- Holds the output bearing of a robot's last axis, and lets the gear on that axis be set to its pinion.
- Datum: the wrist's end face, distances outward.
- Wrist: 110 mm across, with an 88 mm bore 8 mm deep; eight M4 threads on 99 mm, evenly spaced, the nearest 22.5° to either side of the pinion; a 4 mm pin 49.5 mm in front of the axis.
- The pinion stands 40 mm to the side, in a 25 mm room that opens through the wrist's end face. Centre distance must adjust by ±0.15 mm; two M4 set screws in the wrist's back, at 45° to each side, reach into the bore.
- Bearing: 60 × 76 × 8 mm, against the bore's floor; its outer ring must be clamped even if 0.12 mm narrow.
- Oil seal 65 × 80 × 8 mm outside it. A turning flange begins at 16 mm, and the rim of the torch mount on it, 84 to 91 mm across, at 15.5 mm.
- Zeroing: a gauge bridges the flange's pin hole, 36 mm behind the axis, and a 4 mm hole in this part's outer face, 49.5 mm behind it.
- Tooth force 320 N at peak; spatter and grease; 1,000 a year.

The housing must move sideways by a small, controlled amount and then stay. It swings on the 4 mm pin. Its spigot is 87.7 mm in the 88 mm bore, which allows ±0.15 mm, and the set screws push on it. At the farthest screws the swing is 0.15 × 97 / 49.5 = 0.29 mm, so their holes are 4.8 mm.

Eight M4 screws at 3 kN and a greasy friction of 0.1 hold 2.4 kN, against 320 N.

The bearing's seat is 7.7 mm deep and the flange stops 0.3 mm short of the wrist. The screws therefore load the bearing's ring, not the flange, even with a narrow ring. The gap that stays open meets the grease at the pinion's room, outside which the wrist's face is only 55 − 52.5 = 2.5 mm wide, too narrow for an O-ring's groove. A bead of neutral-curing silicone gasket paste therefore fills the gap there and runs on round the bore, inside the screws, to keep grease in and spatter out. The mesh is set and the screws are tightened while the paste is wet; a later setting needs fresh paste. A 71 mm shoulder backs the ring, and the seal sits in an 80 mm bore outside it. The housing ends 14 mm out, 2 mm from the turning flange and 1.5 mm from the torch mount's rim. The zeroing hole in that end is 8 mm deep.

Seats and spigot are round, so it is turned from 6061-T6, then drilled, and powder-coated against spatter on its outside only. Seats, spigot, holes and the face toward the wrist are masked: 0.08 mm of powder on the spigot would take half of its ±0.15 mm.

The part in CadQuery (millimetres):

```python
"""J6 bearing housing. Swings on its dowel and takes the ring gear toward the pinion: two set screws on its spigot adjust the mesh, and its eight screws clamp it.

z = 0 is the housing's outer end and +z points into the wrist, whose end face is at z = 14. The pinion is toward +x, and the front is -y.
"""

import cadquery as cq

EDGE_BREAK = 0.4
WRIST_R = 55
MESH_TRAVEL = 0.15
HOUSING_HOLE = 4.8
J6_ZERO, HOUSING_DOWEL = (0, 49.5), (0, -49.5)
DOWEL_D = 4
DRAW = 0.3  # left open at the wrist's end face, so that the screws clamp the bearing; silicone gasket paste seals it at assembly
HOUSING_SPIGOT = 88 - 2 * MESH_TRAVEL

flange_top = 14 - DRAW
top = flange_top + 8
spigot_r = HOUSING_SPIGOT / 2

# half section (r, z), its edges broken
outside = [
    (WRIST_R - EDGE_BREAK, 0),
    (WRIST_R, EDGE_BREAK),
    (WRIST_R, flange_top - EDGE_BREAK),
    (WRIST_R - EDGE_BREAK, flange_top),
    (spigot_r, flange_top),
    (spigot_r, top - EDGE_BREAK),
    (spigot_r - EDGE_BREAK, top),
]
inside = [
    (40 + EDGE_BREAK, 0),
    (40, EDGE_BREAK),
    (40, 9),
    (35.5 + EDGE_BREAK, 9),
    (35.5, 9 + EDGE_BREAK),
    (35.5, 14 - EDGE_BREAK),
    (35.5 + EDGE_BREAK, 14),
    (38, 14),
    (38, top - EDGE_BREAK),
    (38 + EDGE_BREAK, top),
]
body = cq.Workplane("XZ").polyline(outside + inside[::-1]).close().revolve(360, (0, 0), (0, 1))

# screw holes, counterbores and dowel hole
screw_holes = cq.Workplane("XY").polarArray(49.5, 22.5, 360, 8).circle(HOUSING_HOLE / 2).extrude(15)
counterbores = cq.Workplane("XY").polarArray(49.5, 22.5, 360, 8).circle(8 / 2).extrude(4)
dowel_hole = cq.Workplane("XY").pushPoints([HOUSING_DOWEL]).circle(DOWEL_D / 2).extrude(16)

# zeroing hole: reamed 8 deep, over a drilled hole with a conical tip
drill_d = DOWEL_D - 0.2
zeroing_hole = (
    cq.Workplane("XZ")
    .polyline([
        (0, 0),
        (DOWEL_D / 2, 0),
        (DOWEL_D / 2, 8),
        (drill_d / 2, 8),
        (drill_d / 2, 9),
        (0, 9 + 0.18 * drill_d),
    ])
    .close()
    .revolve(360, (0, 0), (0, 1))
    .translate((*J6_ZERO, 0))
)

result = body.cut(screw_holes).cut(counterbores).cut(dowel_hole).cut(zeroing_hole)
```
